This half closes the inner side of a small gearmotor. Datum: joint face at the output axle, Y toward the motor, Z into this half.

- Outer half: 22.5 mm wide, y -11.25 to 26, then its half of the motor's neck, 11.1 mm in radius, up to y 37. It has locating holes of 1.65 mm at (±8.3, -8.3) and 1.7 mm tapping screws at (±5.3, 23) that reach z 6.3.
- M3 bolts at (±8.75, 20.6); their nuts bear at z 9.3.
- A turning 2.5 mm steel journal on the axle ends at z 7.8. It carries up to 25 N sideways with a blocked wheel, and up to 90 N endways when a wheel is pushed on.
- A fixed 2 mm pin at y 12 ends at z 7.5.
- Gears up to 9.55 mm in radius turn on both axes. Their backs are at z 0.4 (axle) and 3.75 (pin); the latter is pushed inward at y 20.
- Motor, 20 x 15 mm, front at y 26, with a 6.2 mm nose; a strap 7.4 mm wide must hook on 5 mm above that face, by a slot 3.4 mm wide and 3.3 mm long.
- 8,000 a year.

At 8,000 a year a mould pays, and ABS holds its size well enough to place the gears. The room is 20 mm wide, which leaves side walls of 1.25 mm.

A post on the axle rises to z 0.5, just behind the gear there, and carries the journal in a 2.6 mm bore 7.4 mm long: 25/(2.5 x 7.4) = 1.4 MPa. Only 1.4 mm of plastic lies under that bore, so a cross of ribs 3.6 mm high spreads the 90 N push to the walls. A second post backs the other gear and takes the fixed pin in a 2.05 mm slip hole. A rib at y 18.5 and beyond supports that gear where it is pushed.

Two 1.5 mm pegs locate the halves, and 1.4 mm pilots take the screws. Half of the motor's neck is moulded on, with a lug 0.85 mm high for the strap. The hole for the motor's nose has only 0.04 mm of play, so that the nose sets the depth of the first mesh.

The model, in build123d:

```python
"""Inner case half."""

from collections import namedtuple
from math import radians, tan
from build123d import *

DRAFT, BORE_DRAFT = 1, 0.5
ON_BASE = (Align.CENTER, Align.CENTER, Align.MIN)
CASE_W, CASE_T, CASE_TOP, NOSE_R, CASE_FLOOR = 22.5, 18.6, 26, 5, 1.1
FIX_PITCH, FIX_Y, FIX_D = 17.5, 20.6, 3.3
ROOM_R, CHANNEL_W, TOP_WALL = 10, 6, 1.5
NECK_R, NECK_FLAT, NECK_L, MOTOR_PLAY = 11.1, 8.7, 11, 0.1
NOSE_PLAY = 0.02  # the motor's nose boss is a pilot that sets the depth of the first mesh
HOOK_W, HOOK_AT, HOOK_L, HOOK_H = 3, 5, 3, 0.85
PEG_X = 8.3
PEG_D = 1.5
PEG_H = 2.5
CASE_SCREW_AT = (5.3, 23)
CASE_SCREW_PILOT = 1.4
PILOT_L = 7.5
POST_D, POST_Z = 5, 3.8
PAD_W, PAD_Y = 1.2, 18.5  # a rib backs the crown gear where the pinion presses on it
BRACE_W, BRACE_H = 1.1, 3.6  # a cross of ribs under the axle's post takes the push that seats the wheel
LEAD_IN, ROOT_FILLET = 0.3, 0.3
Teeth = namedtuple("Teeth", "module count angle shift tip root")  # pressure angle, profile shift, tip and root radius
COARSE_PINION, COARSE_WHEEL = Teeth(0.75, 8, 25, 0.3, 3.9, 2.25), Teeth(0.75, 24, 25, -0.3, 9.55, 7.9)  # the last two stages carry the stall torque
CENTRES = COARSE_WHEEL.module * (COARSE_PINION.count + COARSE_WHEEL.count) / 2
END_PLAY, BORE_PLAY = 0.1, 0.1
PIN_D, PIN_L, PIN_TOP = 2, 18, 10.5  # ISO 2338, pressed to the bottom of its hole in the outer half
PIN_PLAY = 0.05
PIN_SPARE = 0.7
SECOND_WHEEL = (-0.4, 1.8)
JOURNAL_D = 2.5
JOURNAL_Z = -7.8
CAN_R = 10
CAN_FLAT = 7.5
NOSE_BOSS_D = 6.2
MOTOR_L = 25


def cone(d, z0, z1, draft=DRAFT, mode=Mode.ADD):
    """A drafted boss or core, d across at z0 and narrowing toward z1."""
    with Locations(Location((0, 0, z0), (0 if z1 > z0 else 180, 0, 0))):
        Cone(d / 2, d / 2 - abs(z1 - z0) * tan(radians(draft)), abs(z1 - z0), align=ON_BASE, mode=mode)


def rod(d, z0, z1, mode=Mode.ADD):
    with Locations((0, 0, min(z0, z1))):
        Cylinder(d / 2, abs(z1 - z0), align=ON_BASE, mode=mode)


def lead_in(d, z, way):
    """Chamfers the mouth of a hole that runs from z in the direction way."""
    cone(d + 2 * LEAD_IN, z, z + way * 2 * LEAD_IN, 45, Mode.SUBTRACT)


def flatted(r, flat):
    """A circle with two flats, at +Y and -Y."""
    with BuildSketch(mode=Mode.PRIVATE) as section:
        Circle(r)
        Rectangle(3 * r, 2 * flat, mode=Mode.INTERSECT)
    return section.sketch


PEGS = [(side * PEG_X, -PEG_X) for side in (1, -1)]
CASE_SCREWS = [(side * CASE_SCREW_AT[0], CASE_SCREW_AT[1]) for side in (1, -1)]
FIXINGS = [(side * FIX_PITCH / 2, FIX_Y) for side in (1, -1)]


def case_shell():
    """What both halves share: box, gear room, motor neck, strap hook and fixing holes."""
    slope = tan(radians(DRAFT))
    with BuildPart(mode=Mode.PRIVATE) as neck:
        extrude(Plane.XZ.offset(TOP_WALL / 2 - CASE_TOP) * flatted(NECK_R, NECK_FLAT), amount=-NECK_L - TOP_WALL)
        split(bisect_by=Plane.XY)
        split(bisect_by=Plane((0, CASE_TOP + NECK_L, 0), z_dir=(0, -1, -slope)))
    with BuildPart(mode=Mode.PRIVATE) as seat:
        extrude(Plane.XZ.offset(TOP_WALL - CASE_TOP) * flatted(CAN_R + MOTOR_PLAY, CAN_FLAT + MOTOR_PLAY / 2), amount=-MOTOR_L)
        split(bisect_by=Plane((0, CASE_TOP, CAN_FLAT), z_dir=(0, 1, -slope)))
    with BuildPart(mode=Mode.PRIVATE) as shell:
        with BuildSketch() as outline:
            with Locations((0, -CASE_W / 2)):
                Rectangle(CASE_W, CASE_W / 2 + CASE_TOP, align=(Align.CENTER, Align.MIN))
            fillet(outline.vertices().group_by(Axis.Y)[0], NOSE_R)
        extrude(amount=CASE_T / 2, taper=DRAFT)
        fillet([e for e in shell.edges().group_by(Axis.Z)[-1] if e.center().Y < CASE_TOP - 1], LEAD_IN)
        add(neck.part)
        add(seat.part, mode=Mode.SUBTRACT)
        with BuildSketch() as room:
            with Locations((0, CENTRES / 2)):
                SlotCenterToCenter(CENTRES, 2 * ROOM_R, rotation=90)
            Rectangle(CHANNEL_W, CASE_TOP - TOP_WALL, align=(Align.CENTER, Align.MIN))
            fillet([v for v in room.vertices() if v.Y > CENTRES + 1], ROOT_FILLET + LEAD_IN)
        extrude(amount=CASE_T / 2 - CASE_FLOOR, taper=DRAFT, mode=Mode.SUBTRACT)
        fillet(shell.faces().filter_by(Plane.XY).filter_by_position(Axis.Z, CASE_T / 2 - CASE_FLOOR - 0.01, CASE_T / 2 - CASE_FLOOR + 0.01)[0].edges(), ROOT_FILLET)
        with Locations((0, CASE_TOP - TOP_WALL, 0)):
            Cylinder(NOSE_BOSS_D / 2 + NOSE_PLAY, 3 * TOP_WALL, rotation=(90, 0, 0), mode=Mode.SUBTRACT)
        with BuildSketch(Plane.YZ), Locations((CASE_TOP + HOOK_AT, NECK_FLAT)):
            Polygon((0, 0), (HOOK_L, 0), (HOOK_L / 3, HOOK_H), (0, HOOK_H), align=None)
        extrude(amount=HOOK_W / 2, both=True)
        with Locations(*FIXINGS):
            cone(FIX_D, 0, CASE_T / 2, BORE_DRAFT, Mode.SUBTRACT)
    return shell.part


floor, axle_post, shell = CASE_T / 2 - CASE_FLOOR, END_PLAY - SECOND_WHEEL[0], case_shell()
with BuildPart() as half:
    add(shell)
    cone(POST_D + END_PLAY, floor, axle_post)
    with Locations((0, CENTRES)):
        cone(POST_D + END_PLAY, floor, POST_Z)
    with BuildSketch(Plane.XY.offset(floor)):
        Rectangle(2 * ROOM_R + BRACE_W, BRACE_W)
        Rectangle(BRACE_W, 2 * ROOM_R + BRACE_W)
    extrude(amount=-BRACE_H, taper=DRAFT)
    with BuildSketch(Plane.XZ.offset(-PAD_Y)), Locations((0, floor)):
        Trapezoid(PAD_W, floor - POST_Z, 90 - DRAFT, rotation=180, align=(Align.CENTER, Align.MIN))
    extrude(amount=PAD_Y - CASE_TOP + TOP_WALL / 2)
    rod(JOURNAL_D + BORE_PLAY, axle_post, END_PLAY - JOURNAL_Z, Mode.SUBTRACT)
    lead_in(JOURNAL_D + BORE_PLAY, axle_post, 1)
    with Locations((0, CENTRES)):
        rod(PIN_D + PIN_PLAY, POST_Z, PIN_L - PIN_TOP + PIN_SPARE, Mode.SUBTRACT)
        lead_in(PIN_D + PIN_PLAY, POST_Z, 1)
    with Locations(*PEGS):
        rod(PEG_D, -PEG_H, 0)
    chamfer(half.edges().group_by(Axis.Z)[0], LEAD_IN)
    with Locations(*CASE_SCREWS):
        cone(CASE_SCREW_PILOT, 0, PILOT_L, BORE_DRAFT, Mode.SUBTRACT)

result = half.part
```
